Cases leave a forming machine through a guard tunnel, and this part closes the tunnel from above so that no hand reaches in. It joins two upright steel walls, each 2 mm thick and 655 mm long, whose outer faces are 545 mm apart and lie against the machine's frame; their top edges are 1241 mm above the floor. A frame tube crosses over the first 45 mm of the length with its underside at 1270 mm, and lids pass below at 1072 mm. The frame is welded and holds its spans to 3 mm. The room is wiped down damp every day. We need 25 a year.

The roof has to span 545 mm, stay stiff, and fit into the 29 mm between the wall edges and the frame tube. I cut it from 2 mm stainless 304 and fold it into a shallow channel, 655 mm long.

The two flanges point down and are 25 mm deep overall. They stiffen the long edges and bring the joint down onto the straight top edges of the walls. Sheet meets sheet of the same thickness there, so a plain butt weld closes each seam. The top then lies at 1266 mm, 4 mm under the tube.

The outside width is 1 mm less than the opening in the frame, which makes 544 mm for the nominal 545 mm. A roof of a fixed 545 mm would have no play, and where the opening comes out at 542 mm it would be 3 mm too wide to go in. So the opening is measured at its narrowest in each welded frame, between the tubes that the walls lie against, and entered in the program before the sheet is cut: 542 mm gives a roof of 541 mm. I ask the walls' designer to have them welded on flush with its flanges, 0.5 mm further in on each side; their screws then draw them out against the frame. The bends have an inside radius of 3 mm. The top has no openings, and lids pass 192 mm below its underside. The sheet is blackened.

CAD program (FreeCAD, mm):

```python
"""Tunnel roof. z = 0 is its top face, 1266 above the floor; x = 0 is the middle of its width; its length runs from y = 830, the end under the frame tube, to y = 1485."""

import FreeCAD as App
import Part
from FreeCAD import Vector

CELL = 2070
TUBE = 100
SLIM = 50
CELL_IN = TUBE - CELL
JAMB_X = -1400
TUNNEL_Y = (830, 1485)
OPENING = JAMB_X - SLIM / 2 - CELL_IN  # 545 nominal; put in the width measured in each welded frame
PLAY = 1  # the roof is this much narrower than the opening


def rounded_block(half, bottom, top, radius):
    """A block along the tunnel, with its two long top edges rounded."""
    start, end = TUNNEL_Y
    block = Part.makeBox(2 * half, end - start, top - bottom, Vector(-half, start, bottom))
    edges = [
        e for e in block.Edges
        if abs(e.CenterOfMass.z - top) < 0.001 and abs(abs(e.CenterOfMass.x) - half) < 0.001
    ]
    return block.makeFillet(radius, edges)


def folded(half, bottom, t):
    """Sheet folded down at both sides; its thickness lies to the inside, and the bends have an inside radius of 1.5 t."""
    outside = rounded_block(half, bottom, 0, 2.5 * t)
    inside = rounded_block(half - t, bottom, -t, 1.5 * t)
    return outside.cut(inside)


half = (OPENING - PLAY) / 2
piece = folded(half, -25, 2)

result = piece.removeSplitter()
Part.show(result)
```
